A tuft of 20 nylon filaments, each 0.2 mm thick, is folded in half and pushed into a blind hole in a polypropylene brush head. Your part goes in with it, across the fold, and keeps it there while the brush vibrates at 150 Hz.

The hole is 1.6 mm across at its mouth and 3 mm deep, and narrows by 0.6° a side. The folded filaments need the last 0.7 mm of depth. Neighbouring holes can be as close as 2.05 mm between centres, so the plastic between them must not split. The part is driven straight in along the hole and never comes out again. The machine holds its length at 60° to the line between the closest holes, so that the cuts of neighbours miss each other. Hands and damp air must not make it rust.

There are 51 in each product and 20,000 products a year, so a little over a million pieces.

A million pieces a year, each too small to handle, should never exist as loose parts. I make the anchor a plain rectangle, so the tufting machine can shear it from flat wire at its nozzle, one a stroke and without scrap. Nickel silver shears cleanly, is stiff enough to be driven, and doesn't rust.

The length is 1.9 mm, 0.3 mm more than the hole's mouth, so each end bites at least 0.15 mm into the plastic. Where holes are closest, the wall between them is 0.45 mm. Two anchors in line across it would leave only 0.15 mm, so the 60° turn matters: with it, no end reaches more than 0.6 mm toward the next hole, less than the hole's own radius of 0.8 mm, and that wall stays uncut.

At 0.25 mm thick it leaves most of the hole to the forty filament legs. At 1.4 mm high, with 0.7 mm left behind it for the fold, its outer edge is still 0.9 mm inside the mouth. It needs no barbs or holes.

CAD program (OpenSCAD, mm):

```openscad
// Anchor.

$fn = 96;

anchor_t = 0.25;
anchor_h = 1.4;
anchor_l = 1.9;  // 0.3 longer than its hole is wide

cube([anchor_l, anchor_t, anchor_h], center = true);
```
